A ball of cotton candy turns on its stick against this part's lower edge, which smooths it. It hangs from a bracket by two M4 screws 30 mm apart, on a line that slopes down by 26 degrees to the free end. The bracket's face lies 1 mm behind the plane of the stick's axis, in which the part should work. From the nearer screw, the free end is 250 mm away down the slope. An M8 mist nozzle sits 96 mm down the slope, 19.5 mm below the line and 17 mm in front of the bracket's face, and sprays toward the free end. While it is smoothed, the ball's middle lies about 120 mm down the slope from the nearer screw. Floss must not stick. Staff wipe it daily and may push the free end sideways with 55 N. 300 a year.

The blade is 2 mm 304 sheet, so on the bracket's face it is centred on the stick's plane. It is laser cut, folded and given a non-stick coat. The working part is 36 mm deep with rounded corners.

The wiping hand sets the section. A flat shank 16 mm deep would see 55 × 230 / (16 × 2² / 6) = 1,190 MPa and fold over. A back flange 24 mm deep, folded along the top, brings that to about 65 MPa.

The flange stops 40 mm short of the tip. There the flat sheet, 29 mm deep beside the bend relief, takes 55 × 40 / 19.3 = 114 MPa, against a yield of about 210 MPa. The foot widens where the screws sit. A second fold makes the tab for the nozzle, with an 8.4 mm hole, so no extra bracket is needed. The tab ends level with the working edge, which leaves it 17 mm wide, enough for the nozzle's nut at 15 mm across the corners. Its hole lies 14.5 mm below the screws' line, so the nozzle sits 5 mm higher than the brief has it. Centred at the brief's 19.5 mm, a tab 27 mm wide would hang 10 mm below the edge, close to the ball's middle, and cut a groove where the blade should smooth; even the bare nut would reach 4 mm below. Apart from this tab only a hose holds the nozzle, and that follows it up.

The model, in OpenSCAD:

```openscad
// Shaping blade. The origin is the free end's top corner, on the bracket's face; x runs up the slope to the screws, z to the front. The screws' line lies at y = -13.

$fn = 96;
eps = 0.01;

CLEAR_4 = 4.5;
PLATE = 2;
BLADE_SIZE = [150, 36];
BLADE_SHANK = [292, 16];
NOZZLE_TAB = [-36, -19, 28];  // the tab ends level with the working edge, clear of the ball
BLADE_RIB = [40, 24];         // a folded back and a wider foot let the tip bear a wiping hand, 55 N
BLADE_FOOT = [238, 22];
BLADE_SEATS = [[250, -13], [280, -13]];
NOZZLE_D = 8.4;
NOZZLE_Z = 17;

length = BLADE_SIZE[0];
width = BLADE_SIZE[1];
end = BLADE_SHANK[0];
shank = BLADE_SHANK[1];
low = NOZZLE_TAB[0];
high = NOZZLE_TAB[1];
reach = NOZZLE_TAB[2];
start = BLADE_RIB[0];
depth = BLADE_RIB[1];
heel = BLADE_FOOT[0];
foot = BLADE_FOOT[1];
fold = -2 * PLATE;

edge = [[0, 0, 2], [0, -width, 26], [length, low], [length, high],
        [length - 3, high, 1.5], [length - 3, -shank, 1.5]];
back = [[heel - 8, -shank, 4], [heel, -foot, 4], [end, -foot, 3], [end, fold],
        [start, fold], [start, fold - 3, 1.4], [start - 3, fold - 3, 1.4], [start - 3, 0, 2]];

function xy(p) = [p[0], p[1]];
function unit(v) = v / norm(v);

// The points of a corner's rounding, between its neighbours.
function corner_points(before, p, after, r) =
    let (a = unit(before - p),
         b = unit(after - p),
         half = acos(a * b) / 2,
         centre = p + unit(a + b) * r / sin(half),
         side = sign(cross(-a, b)),
         from = atan2(-a[1], -a[0]) - 90 * side,
         turn = 180 - 2 * half,
         n = ceil($fn * turn / 360))
    [for (i = [0:n])
        let (w = from + side * turn * i / n)
        centre + r * [cos(w), sin(w)]];

// The face inside the corners. A corner is [x, y] or [x, y, radius].
module outline(corners) {
    n = len(corners);
    polygon([for (k = [0:n - 1])
        each len(corners[k]) > 2
            ? corner_points(xy(corners[(k + n - 1) % n]), xy(corners[k]),
                            xy(corners[(k + 1) % n]), corners[k][2])
            : [corners[k]]]);
}

// A flange folded up from a sheet that ends at x = 0; inside radius t.
module flange(long, t, height) {
    step = 360 / $fn;
    linear_extrude(long)
        polygon(concat(
            [[-eps, t], [-eps, 0]],
            [for (a = [-90:step:0]) [2 * t * cos(a), 2 * t + 2 * t * sin(a)]],
            [[2 * t, height], [t, height]],
            [for (a = [0:-step:-90]) [t * cos(a), 2 * t + t * sin(a)]]
        ));
}

module rib() {
    intersection() {
        translate([start - 1, fold, 0])
            rotate([90, 0, 90])
                flange(end - start + 2, PLATE, depth + 1);
        translate([0, 1, 0])
            rotate([90, 0, 0])
                linear_extrude(2 - fold)
                    outline([[start, -1], [end, -1], [end, depth, 8], [start, depth, 8]]);
    }
}

module nozzle_tab() {
    translate([length, high, 0])
        rotate([90, 0, 0])
            flange(high - low, PLATE, reach);
}

difference() {
    union() {
        linear_extrude(PLATE)
            outline(concat(edge, back));
        rib();
        nozzle_tab();
    }
    for (seat = BLADE_SEATS)
        translate([seat[0], seat[1], -1])
            cylinder(d = CLEAR_4, h = PLATE + 2);
    translate([length + PLATE - 1, (low + high) / 2, NOZZLE_Z])
        rotate([0, 90, 0])
            cylinder(d = NOZZLE_D, h = PLATE + 2);
}
```
